- A mower's engine deck tilts on two short pins, one in each chassis wall. Design the pin.
- Datum: outer face of the wall's boss; inward is positive.
- Boss: bore 20.1 mm, from 0 to 25. An M6 set screw presses on the pin at 8.
- A washer on the boss's face, 4 mm thick, and an M10 x 20 bolt hold the pin's outer end, 0.2 mm inside the face.
- Shim rings, bore 20 mm, from 25 to 28.8.
- Plastic bush in the deck's arm: bore 20.12 mm, from 33 to 54.5.
- Set collar: bore 20 mm, 14 mm wide, from 54.6; it moves a little with the welded width.
- Load: 10.6 kN at 44 in the worst bump.
- The bush swings about 10 degrees on it, in dust and water.
- 300 a year.

The plastic bush wants a hard, smooth, rustproof surface, and chromed ground shafting comes that way. I cut 20 mm hardened shaft steel to 72 mm and chamfer both ends by 1 mm.

The length lets the collar sit fully on the pin, with 2.6 mm of full diameter to spare for differences in the welded width.

The outer end is tapped M10, 22 mm deep, in the core, which stays soft under the hardened skin. The core hole reaches past the boss's inner face, where the bending is greatest, so I count it: 10.6 kN at 19 mm is 201 Nm, and on a 20 mm section with an 8.5 mm hole that gives about 265 MPa. For a rare bump this steel takes it. The pin stays plain otherwise, because a groove or step near that place would raise the stress.

CAD program (CadQuery, mm):

```python
"""Pivot pin. Its outer end is z = 0."""

import cadquery as cq

PITCH = {3: 0.5, 4: 0.7, 6: 1, 8: 1.25, 10: 1.5, 12: 1.75}
LEAD_IN = 1
END_THREAD = (10, 22)
PIVOT_D = 20
PIVOT_PIN_LENGTH = 72


def tap(d, depth):
    """Blind thread, with the core hole drilled three pitches deeper."""
    core, deep = d - PITCH[d], depth + 3 * PITCH[d]
    section = [(0, 0), (d / 2, 0), (d / 2, depth), (core / 2, depth), (core / 2, deep), (0, deep + 0.3 * core)]
    return cq.Workplane("XZ").polyline(section).close().revolve(360, (0, 0), (0, 1))


pin = (
    cq.Workplane("XY")
    .circle(PIVOT_D / 2)
    .extrude(PIVOT_PIN_LENGTH)
    .faces("<Z or >Z")
    .edges()
    .chamfer(LEAD_IN)
    .cut(tap(*END_THREAD))
)

result = pin
```
